- This gear sits on a servo motor's shaft and drives the waist of a robot arm.
- Datum: the motor's flange face; distances run along the shaft.
- Shaft: 24 mm, from a 30 mm shoulder at 8 to its end at 50, with an M8 thread in the end. Its key is 8 mm wide and stands 3.1 mm high.
- Mating wheel: 90 straight teeth, module 2, 20°, from 47 to 63, on a centre distance of 115 mm.
- Room: a bore of 66 mm round the shaft.
- Torque: 12 N·m steady, 30 N·m peak, both ways, at up to 4,300 rpm.
- Runs in grease.
- The maker cannot grind tooth flanks.
- Yearly need: 1,500.

A 115 mm centre distance at module 2 leaves 2 × 115/2 − 90 = 25 teeth. At the peak they carry 30/0.025 = 1,200 N, and over the wheel's 16 mm face the root sees about 1,200/(16 × 2 × 0.34) = 110 MPa. Case-hardened 16MnCr5 bears that with wear in hand.

The teeth are hobbed before hardening and stay unground, so the gaps are cut 0.1 mm wider for backlash. Only the bore is ground afterwards.

The teeth run from 42 to 64 mm and overlap the wheel at both ends. A plain 42 mm collar, smaller than the 45 mm root circle so that the hob runs out freely, reaches back to the shaft's shoulder. The broached keyway leaves 5.2 mm of wall there, at its corners. The gear ends 14 mm beyond the shaft, so an end screw's washer can clamp it against the shoulder.

CAD program (CadQuery, mm):

```python
"""J1 pinion."""

import math
import cadquery as cq

LEAD_IN = 0.5


def gaps(module, count, start, end):
    """Involute spur teeth about z, 20 degrees; one tooth points along +x."""
    backlash = 0.05 * module
    pitch = module * count / 2
    base, root, beyond = pitch * math.cos(math.radians(20)), pitch - 1.25 * module, pitch + 1.1 * module

    def flank(radius):
        roll = math.acos(min(base / radius, 1))
        angle = (math.pi * module / 2 + backlash) / (2 * pitch) + math.tan(roll) - roll - math.tan(math.radians(20)) + math.radians(20)
        return radius * math.cos(angle), radius * math.sin(angle)

    upper = [flank(base + (beyond - base) * (k / 4) ** 2) for k in range(5)]
    lower = [(x, -y) for x, y in reversed(upper)]
    x, y = flank(root)
    gap = (
        cq.Workplane("XY", origin=(0, 0, start))
        .moveTo(x, y)
        .lineTo(*upper[0])
        .spline(upper[1:], includeCurrent=True)
        .lineTo(*lower[0])
        .spline(lower[1:], includeCurrent=True)
        .lineTo(x, -y)
        .close()
        .extrude(end - start)
        .val()
    )
    return cq.Workplane("XY").polarArray(0, 180 / count, 360, count).eachpoint(lambda place: gap.moved(place))


KEY_WIDTH, KEY_DEPTH = 8, 3.3  # DIN 6885-1: width, depth in the hub

SHAFT, SHAFT_START = 24, 8
HUB_D = 42
MODULE, COUNT, START, END = 2, 25, 42, 64
TIP_D = MODULE * (COUNT + 2)

# Half section as (radius, place), with a chamfer on each outer corner
profile = [
    (HUB_D / 2 - LEAD_IN, SHAFT_START),
    (HUB_D / 2, SHAFT_START + LEAD_IN),
    (HUB_D / 2, START),
    (TIP_D / 2 - LEAD_IN, START),
    (TIP_D / 2, START + LEAD_IN),
    (TIP_D / 2, END - LEAD_IN),
    (TIP_D / 2 - LEAD_IN, END),
    (SHAFT / 2 + LEAD_IN, END),
    (SHAFT / 2, END - LEAD_IN),
    (SHAFT / 2, SHAFT_START + LEAD_IN),
    (SHAFT / 2 + LEAD_IN, SHAFT_START),
]

keyway = cq.Workplane("XY").box(SHAFT / 2 + KEY_DEPTH, KEY_WIDTH, END, centered=(False, True, False))

pinion = (
    cq.Workplane("XZ")
    .polyline(profile)
    .close()
    .revolve(360, (0, 0, 0), (0, 1, 0))
    .cut(keyway)
    .cut(gaps(MODULE, COUNT, START, END))
)

result = pinion
```
